Two of these form the hinge of a locking prosthetic wrist, one from each side; that makes 600 a year. Measure from the outer face of the fork's lug, inward.
- The lug is 4 mm thick with a press-fit hole for 4 mm.
- A cheek follows from 4.1 to 8.1 mm, with a bronze bush of 4.05 mm bore that turns on the pin.
- Wires cross the joint beyond 8.1 mm and must stay clear.
- Outside the lug sits a torsion spring, 13.5 mm inside diameter, from 0.15 to 6.45 mm out. It needs an arbor, and room to shrink as it winds up.
- Load: 210 N sideways on each pin, with the hand locked and carrying 3 kg.
- A clinic must be able to draw the pin out from outside with a simple tool.
- Keep it light.

One turned piece does three jobs: hinge pin, depth stop and spring arbor. In 42CrMo4 the 4 mm shank is hardly troubled by the load, 210 / 12.6 = 17 MPa in shear, and it runs well in bronze. Only the lug holds it, so it bends too: the load acts at mid-cheek, 2.1 mm from the lug, and gives 210 x 2.1 / 6.28 = 70 MPa, still little for this steel.

The shank is 8.1 mm long. It passes lug and cheek and ends where the wires begin, with a lead-in at its tip for pressing home. The head stops against the lug, so the depth needs no gauge.

The head is 11.5 mm in diameter and 5.8 mm long. That guides nearly the whole coil and leaves 1 mm all round for it to shrink. Solid steel of that size would be heavy, so the head is hollowed 10.2 mm wide and 4.8 mm deep, down to a 0.65 mm wall and a 1 mm floor.

An M2 thread runs through the floor and 2 mm into the shank. A screw in it pulls the pin out.

The model, in CadQuery:

```python
"""Wrist pin. Its head stops on the fork's lug and is the arbor of the torsion spring; the thread takes a puller.

Z = 0 is the lug's outer face, and Z points outward. CHEEK_Y and WRIST_LUG_Y count from the middle of the wrist.
"""

import cadquery as cq

PIN = 4
CHEEK_Y = (4, 8)
WRIST_LUG_Y = (8.1, 12.1)
ARBOR = (11.5, 5.8)
ARBOR_BORE = (10.2, 4.8)
PULLER_DEPTH = 2

r, head, tip = PIN / 2, ARBOR[0] / 2, CHEEK_Y[0] - WRIST_LUG_Y[1]
pin = (
    cq.Workplane("XZ")
    .polyline([(0, tip), (r - 0.3, tip), (r, tip + 0.5), (r, 0), (head, 0), (head, ARBOR[1] - 0.4), (head - 0.4, ARBOR[1]), (0, ARBOR[1])])
    .close()
    .revolve(360, (0, 0, 0), (0, 1, 0))
    .faces(">Z").workplane(origin=(0, 0, 0))
    .hole(ARBOR_BORE[0], ARBOR_BORE[1])
    .faces(">Z").workplane(origin=(0, 0, 0))
    .hole(2, ARBOR[1] + PULLER_DEPTH)
)

result = pin
```
